- Seals the joint between a robot vacuum's lift-out dust bin and an air port below it. Each robot has two such joints: 200,000 a year.
- Port: 60 x 6.5 mm with 3 mm corners, the same in both faces.
- Lower face: flat plastic, at least 4.5 mm wide round the port.
- Upper face: the bin's flat underside, 2.0 mm above when the bin stands on its stops.
- The bin comes straight down, hundreds of times, and must not drag the seal off.
- Suction across the joint: up to 1.3 kPa.
- Both seals together may lift the bin with no more than 6 N, since only light catches hold it.

The bin's catches are light, so the seal must be very soft: foam, not solid rubber. I take a polyurethane foam that presses with 4 kPa when squeezed by a third. That is three times the suction, so its faces stay closed. But foam this soft has open cells, and a coarse one lets air through its width. It must be a fine-celled sealing grade, not upholstery or filter foam. Before the grade is fixed, a sample seal squeezed to 2.0 mm must be shown to leak no more than 0.05 l/s at 1.3 kPa, which is 2% of the robot's 2.5 l/s. The same sample must push back with no more than 3 N, half of what the pair may lift with, for many sealing grades are far firmer than 4 kPa.

At 3 mm thick it is squeezed by exactly that third in the 2.0 mm gap. The ring is 4 mm wide and fits on the 4.5 mm land. Its area is 562 mm², so it lifts with 562 x 0.004 = 2.2 N, and the pair with 4.5 N.

The hole matches the port, so no edge stands in the air and collects fluff. It is a flat shape, die-cut from self-adhesive sheet. The adhesive keeps it on the lower face when the bin is lifted.

The part in CadQuery (millimetres):

```python
"""Port seal. Soft, fine-celled polyurethane foam, 4 kPa when squeezed by a third."""

import cadquery as cq

PORT_L = 60
PORT_W = 6.5
PORT_ROUND = 3
SEAL_W = 4
SEAL_T = 3


def port(grow=0.0):
    return (
        cq.Workplane("XY")
        .rect(PORT_L + 2 * grow, PORT_W + 2 * grow)
        .extrude(SEAL_T)
        .edges("|Z")
        .fillet(PORT_ROUND + grow)
    )


result = port(SEAL_W).cut(port())
```
